Empty pallets sink one by one through a magazine, and must arrive centred on two conveyor chains below. Four of these parts, two at each end of the pallet, bring them into line.

- Each stands on a level steel beam. The beam's inner face is 615 mm from the magazine's middle, and it is 120 mm wide. It is a square tube, with its edges rounded to 10 mm.
- The pallet is 1,200 mm long, so its ends are 600 mm from the middle. It may come down up to 15 mm off centre, and must leave within 10 mm.
- A stack of eight, 144 kg, can lean on them while it is lowered.
- Pallets are plastic, with square edges that must not catch.
- Make 1,200 a year.

A sloping edge is enough to push a pallet sideways as it sinks, so each funnel is one upright plate, laser-cut from 10 mm S235 and welded to the beam.

The throat stands 606 mm from the middle. That leaves 6 mm at each end of the pallet: inside the 10 mm asked for, yet loose enough not to jam. The plate therefore overhangs the beam by 9 mm. It spans the beam's rounded edge for another 10 mm, and rests on the flat with the other 61 of its 80 mm.

The plate is 110 mm high. Its ramp moves out by 50 mm over 100 mm of height, so it catches a pallet much further off than the 15 mm expected, and it is steep enough for the pallet's weight to carry it down. Where the ramp meets the throat, a 20 mm radius keeps the pallet's edge from catching.

CAD program (CadQuery, mm):

```python
"""Magazine funnel."""

import cadquery as cq

GUSSET = 10
FUNNEL = (80, 110)
FUNNEL_RAMP = 50


def make_funnel():
    """Drawn from its throat, with x outward."""
    width, high = FUNNEL
    shoulder = high - 2 * FUNNEL_RAMP
    return (
        cq.Workplane("XY")
        .polyline([(0, 0), (width, 0), (width, high), (FUNNEL_RAMP, high), (0, shoulder)])
        .close()
        .extrude(GUSSET)
        .edges("|Z and >Y")
        .fillet(5)
        .edges(cq.selectors.NearestToPointSelector((0, shoulder, GUSSET / 2)))
        .fillet(20)
    )


result = make_funnel()
```
